Subject: rim for a small tractor's front wheel.

It carries a tubeless 27 × 8.50-15 tyre, so the bead seats follow the 15 × 6 standard: 380.2 mm diameter with a 5° taper. The tyre must go on with ordinary levers. A snap-in valve for an 11.3 mm hole must be reachable from outside.

Distances run outboard from the rim's inner edge. The wheel disc ends in a cylinder of 323 mm outside diameter, straight from 107 to 120 mm, and joins the rim there. The axle's end, 292 mm in diameter, reaches 11 mm into the rim with its bolt heads.

The wheel sees 12 kN in a pothole and 1.1 kN·m of drive. Stones, mud and spray are normal. Quantity: six a year.

The tyre asks for a one-piece rim with a deep well. The flanges have a radius of 207.5 mm and the well's floor 165.5 mm. Together they make 373 mm, less than the bead's 380, so with one side in the well the other passes over the flange.

The profile is round everywhere, and six a year don't pay for rolling tools. It is therefore spun from S235, with a 4 mm wall and 8 mm inner bend radii. At the inner edge a lip turns inward, where the blank is clamped. Both lips have their edges broken, because the beads pass over them.

The well is 323 mm inside, which fits the disc's cylinder for welding, and clears the axle's 292 mm end. The seats taper by 5° toward the well, so air pressure tightens the beads. The 11.3 mm valve hole goes through the sloping outer wall of the well, where the stem points outward.

CAD program (CadQuery, mm):

```python
"""Front rim."""

import math
import cadquery as cq

TO_LEFT = (0, 1, 0)
BRUSHED = 0.2
FRONT_WHEEL = (207.5, 200, 550, 30, 15, 380.2, 5)
RIM_WALL, BEAD_SEAT, WELL_AT, WELL_DROP = 4, (26, 58), 72, 44


def flank(section, points, thickness, radius):
    """Draws the left side of a bent sheet along its middle line, with the edges at both ends broken; radius is the inner one."""
    points = [cq.Vector(*p) for p in points]
    ways = [(q - p).normalized() for p, q in zip(points, points[1:])]
    lefts = [cq.Vector(-w.y, w.x) for w in ways]
    half, bend = thickness / 2, radius + thickness / 2

    start = points[0] + lefts[0] * (half - BRUSHED)
    section = section.lineTo(start.x, start.y) if section.ctx.pendingWires or section.ctx.pendingEdges else section.moveTo(start.x, start.y)
    broken = points[0] + lefts[0] * half + ways[0] * BRUSHED
    section = section.lineTo(broken.x, broken.y)

    for corner, a, b, left_a, left_b in zip(points[1:-1], ways, ways[1:], lefts, lefts[1:]):
        side = math.copysign(1, a.cross(b).z)
        setback = bend * math.tan(a.getAngle(b) / 2)
        centre = corner - a * setback + left_a * (side * bend)
        arc_start = corner - a * setback + left_a * half
        arc_mid = centre - (left_a + left_b).normalized() * (side * bend - half)
        arc_end = corner + b * setback + left_b * half
        section = section.lineTo(arc_start.x, arc_start.y).threePointArc((arc_mid.x, arc_mid.y), (arc_end.x, arc_end.y))

    broken = points[-1] + lefts[-1] * half - ways[-1] * BRUSHED
    end = points[-1] + lefts[-1] * (half - BRUSHED)
    return section.lineTo(broken.x, broken.y).lineTo(end.x, end.y)


def seat_radius(wheel, z):
    """Of a rim's bead seat, z from its edge."""
    *_, seat_d, taper = wheel
    return seat_d / 2 - (z - BEAD_SEAT[0]) * math.tan(math.radians(taper))


def rim_line(wheel):
    """The middle line of a drop-centre rim. The lip that turns in at the inner edge is where the blank is clamped"""
    radius, width = wheel[:2]
    half = [(radius - 2, 20), *((seat_radius(wheel, z) - RIM_WALL / 2, z) for z in BEAD_SEAT), (radius - WELL_DROP, WELL_AT)]
    return [(radius - 16, 2), (radius - 2, 2), *half, *((r, width - z) for r, z in half[::-1]), (radius - 2, width)]


def rim_section(wheel):
    """With both lips' edges broken, where the tyre's beads pass them."""
    line = rim_line(wheel)
    section = flank(cq.Workplane("XZ"), line, RIM_WALL, 8)
    return flank(section, line[::-1], RIM_WALL, 8).close()


def valve_hole(wheel):
    """In the outer wall of a rim's well; own Z points out of the tyre."""
    (r0, z0), (r1, z1) = rim_line(wheel)[-5:-3]
    plane = cq.Plane(((r0 + r1) / 2, 0, (z0 + z1) / 2), TO_LEFT, (z0 - z1, 0, r1 - r0))
    return cq.Workplane(plane).workplane(offset=RIM_WALL / 2)


def make_front_rim():
    rim = rim_section(FRONT_WHEEL).revolve(360, (0, 0, 0), (0, 1, 0))
    bore = valve_hole(FRONT_WHEEL).workplane(offset=2).circle(11.3 / 2).extrude(-8)
    return rim.cut(bore)


result = make_front_rim()
```
